Where a bundle of loose wires, 3.6 mm across, enters a robot's joint housing, dust must stay out and the bundle must be held, so that it twists further along and not at its plugs. The port is a rectangle of 11 × 13.5 mm with 2.2 mm corners and at least 7 mm deep, and the bundle crosses it 7.5 mm from one short side, midway between the long ones. The plugs are wider than the bundle and are already through when the port is closed; the outer face must end flush, since a link is bolted over it, and fifty are needed a year, twelve of them for ports that no bundle uses.

Soft foam can fill the odd gaps between loose wires, which a moulded grommet can't. I cut a flat plug from 3 mm sheet with a simple knife die. It is 0.9 mm larger than the port all round, 12.8 × 15.3 mm, and its corners grow to 3.1 mm to match.

The hole is 2.2 mm for a 3.6 mm bundle. Between bundle and long side the foam is 5.3 mm wide when free and 3.7 mm when fitted, a squeeze of 30%. That closes the gaps and grips the wires by friction. The port is deeper than the plug, so it can be pushed in until it is flush. Where no bundle passes, the link bolted over the port covers the hole.

Since the plugs have passed before, the seal can't be threaded on. It is slit by hand from the hole to one edge and laid round the bundle, and the port's walls press the slit shut.

CAD program (FreeCAD, mm):

```python
"""Port seal. Lies flat, with y along the joint's axis. The port's short side that is 7.5 mm from the loom (the bundle of wires) lies at y = 32.5, and the loom crosses at y = 40. It is slit by hand when it is put round the loom."""

import FreeCAD as App
import Part
from FreeCAD import Vector

HOUSING_MOUNT = 42
PORT_SLOT = (11, 4)
PORT_FROM = 32.5
PORT_TO = 46
PORT_CORNER = 2.2
PORT_SEAL, PORT_SQUEEZE, PORT_HOLE = 3, 0.9, 2.2  # a slit foam plug: thick, oversize all round, and its hole; port and loom squeeze it by 30%

width = PORT_SLOT[0] + 2 * PORT_SQUEEZE
length = PORT_TO - PORT_FROM + 2 * PORT_SQUEEZE

seal = Part.makeBox(width, length, PORT_SEAL, Vector(-width / 2, PORT_FROM - PORT_SQUEEZE, 0))
corners = [e for e in seal.Edges if e.BoundBox.ZLength > PORT_SEAL / 2]
seal = seal.makeFillet(PORT_CORNER + PORT_SQUEEZE, corners)
seal = seal.cut(Part.makeCylinder(PORT_HOLE / 2, PORT_SEAL, Vector(0, HOUSING_MOUNT - 2, 0)))

result = seal
Part.show(result)
```
